- Two duties at the end of a small belt shaft in a robot's wrist: hold the pulley on, and keep the belt from running off its outer edge.
- Pulley: 20 teeth, 30.7 mm over the tips, with a rim at its inner edge; its end face is the datum. The shaft ends 0.5 mm below it, with an M4 thread.
- Belt: its back stands 1.7 mm above the tips.
- Screw: M4 button head, 2.2 mm high.
- Cover: its inside lies 5 mm above the datum, and its walls at least 21 mm from the shaft's axis.
- A key carries the torque; only the screw's pull and a light push from the belt act here.
- Closed, dry space. 1,600 a year.

A flat disc does both jobs. At 36 mm across it stands about 1 mm above the belt's back and stays at least 3 mm clear of the cover's walls. Because the shaft ends below the pulley's face, the screw clamps the disc onto the pulley and not onto the shaft.

I take 1.5 mm sheet. With the screw's head the stack is 3.7 mm high, under the cover's 5 mm. The 4.5 mm hole centres the disc closely enough for a belt guide.

Turning a rim onto the pulley itself would close both ends of the teeth, and then the belt couldn't be slipped on from the side. A separate disc comes off with one screw.

S235 is cut by laser, many from one sheet, and zinc plated against rust. At this number a stamping tool isn't needed.

The part in FreeCAD (millimetres):

```python
"""Pulley washer."""

import math

import FreeCAD as App
import Part
from FreeCAD import Vector

BELT_PITCH = 5
WRIST_TEETH = 20


def tip_d(teeth):
    return round(teeth * BELT_PITCH / math.pi - 1.14, 1)


def rim_d(teeth):
    return round(tip_d(teeth) + 5)


PULLEY_WASHER = (4.5, rim_d(WRIST_TEETH), 1.5)


def make_pulley_washer():
    washer = Part.makeCylinder(PULLEY_WASHER[1] / 2, PULLEY_WASHER[2])
    hole = Part.makeCylinder(PULLEY_WASHER[0] / 2, PULLEY_WASHER[2] + 2, Vector(0, 0, -1))
    return washer.cut(hole)


result = make_pulley_washer()
Part.show(result)
```
